Design the piece that joins a swivel caster to the corner of a welded tube frame under a 180 kg robot station; 480 are needed a year. Measured from the corner's two outer faces, the frame offers a 40 mm wide strip of tube underside along each face, and the caster's swivel axis lies 57 mm in from both. The caster has a 5 mm plate, 90 mm square, with four 9 mm holes on a 70 mm square, and comes with M8 × 16 bolts that go in from below; its wheel runs 50 mm off the swivel axis, one caster may take 1.8 kN on a door sill, and up to 14 mm of height is free between plate and tubes.

Three of the four bolts lie under the tubes, where no nut can be reached. So the threads must be in this piece, and the bolts must end inside it. A 16 mm bolt through the 5 mm plate leaves 11 mm, which sets the thickness at 12.

The outline is a 114 mm square, twice the 57 mm offset. The hole pattern is then central and the pad fits any corner either way round.

With the wheel swung inward, the load acts 67 mm from the tube's edge: 1,800 × 67 / (114 × 12² / 6) = 44 MPa, low for S235.

It is laser cut from plate and welded to the tubes. The four M8 holes are drilled and tapped in a jig, and tumbling breaks the edges before coating.

CAD program (build123d, mm):

```python
"""Caster pad. The origin lies on the caster's swivel axis, 57 in from the corner's two outer faces; z = 0 is the underside, on the caster's plate, and z points up to the tubes."""

import math
from collections import namedtuple
from build123d import *

PITCH = {2.5: 0.45, 3: 0.5, 4: 0.7, 5: 0.8, 6: 1, 8: 1.25, 10: 1.5, 12: 1.75, 14: 1, 16: 1.5, 25: 1.5}
LEAD_IN = 0.5  # chamfer at the mouth of a hole of the kind "seat"; this pad has none
DRILL_POINT = 140
SPOT_CLEAR = 4  # a hole's cutting shape reaches this far out above its face
Holes = namedtuple("Holes", "kind face level points d depth frame", defaults=[Location()])
WAYS = {"+X": (1, 0, 0), "-X": (-1, 0, 0), "+Y": (0, 1, 0), "-Y": (0, -1, 0), "+Z": (0, 0, 1), "-Z": (0, 0, -1)}


def polar(r, angle):
    return r * math.cos(math.radians(angle)), r * math.sin(math.radians(angle))


def grid(us, vs):
    return [(u, v) for v in vs for u in us]


def square(u, v=None, at=(0, 0)):
    return grid((at[0] - u / 2, at[0] + u / 2), (at[1] - (v or u) / 2, at[1] + (v or u) / 2))


def mouths(holes, lift=0):
    """The place of each hole's mouth, with z pointing out of it."""
    way, places = Vector(WAYS[holes.face]), []
    for point in holes.points:
        at = list(point)
        at.insert("XYZ".index(holes.face[1]), holes.level)
        places.append(holes.frame * Plane(Vector(at) + way * lift, x_dir=(0, 1, 0) if holes.face[1] == "X" else (1, 0, 0), z_dir=way).location)
    return places


def drilling(holes):
    """Diameter and full depth of the drill that makes these holes."""
    if holes.kind in ("tap", "thread"):
        return round((holes.d - PITCH[holes.d]) * 20) / 20, holes.depth + (3 if holes.kind == "tap" else 2.5) * PITCH[holes.d]
    return (round(holes.d) - (0.2 if holes.d < 13 else 0.25) if holes.kind == "ream" else holes.d), holes.depth + 0.5


def hole_shape(holes):
    r, (core, deep) = holes.d / 2, drilling(holes)
    wall = [(r, SPOT_CLEAR), (r, -holes.depth)]
    if holes.kind == "seat":
        wall[:1] = [(r + 2 * LEAD_IN, SPOT_CLEAR), (r + 2 * LEAD_IN, LEAD_IN), (r, -LEAD_IN)]
    if holes.kind in ("flat", "round", "seat"):
        floor = [(0, -holes.depth)]
    else:
        floor = [(core / 2, -holes.depth)] * (core < holes.d) + [(core / 2, -deep), (0, -deep - core / 2 / math.tan(math.radians(DRILL_POINT / 2)))]
    return Solid.revolve(Face(Wire.make_polygon([(u, 0, v) for u, v in [(0, SPOT_CLEAR), *wall, *floor]])), 360, Axis.Z)


def bore(*groups):
    """Cuts groups of holes into the part that is being built."""
    for holes in groups:
        with Locations(*mouths(holes)):
            add(hole_shape(holes), mode=Mode.SUBTRACT)


def track(corners):
    """An outline round corner circles (x, y, radius), anticlockwise; a hollow corner has a negative radius. Gives each corner's first and last point."""
    leave, meet = [], []
    for (x0, y0, r0), (x1, y1, r1) in zip(corners, corners[1:] + corners[:1]):
        normal = math.degrees(math.atan2(y1 - y0, x1 - x0) - math.acos(round((r0 - r1) / math.hypot(x1 - x0, y1 - y0), 12)))
        u, v = polar(1, normal)
        leave.append((x0 + r0 * u, y0 + r0 * v))
        meet.append((x1 + r1 * u, y1 + r1 * v))
    return list(zip(meet[-1:] + meet[:-1], leave))


def loop(corners):
    if len(corners) == 1:
        return Wire.make_circle(corners[0][2], Plane((*corners[0][:2], 0)))
    ends, edges = track(corners), []
    for (x, y, r), (a, b), (following, _) in zip(corners, ends, ends[1:] + ends[:1]):
        if r:
            edges.append(Edge.make_tangent_arc(a, ((y - a[1]) / r, (a[0] - x) / r, 0), b))
        if math.dist(b, following) > 1e-6:
            edges.append(Edge.make_line(b, following))
    return Wire(edges)


def outline(outer, *inner):
    return Face(loop(outer), [loop(corners) for corners in inner])


def rect(x0, x1, y0, y1, r=0):
    return [(x0 + r, y0 + r, r), (x1 - r, y0 + r, r), (x1 - r, y1 - r, r), (x0 + r, y1 - r, r)]


def window(w, h, r=0, at=(0, 0)):
    return rect(at[0] - w / 2, at[0] + w / 2, at[1] - h / 2, at[1] + h / 2, r)


PAD_T = 12
PAD_W = 114
CASTER_BOLTS = 70
CASTER_PAD, CASTER_PAD_HOLES = window(PAD_W, PAD_W, 1), Holes("thread", "+Z", PAD_T, square(CASTER_BOLTS), 8, PAD_T)

with BuildPart() as pad:
    extrude(outline(CASTER_PAD), PAD_T)
    bore(CASTER_PAD_HOLES)

result = pad.part
```
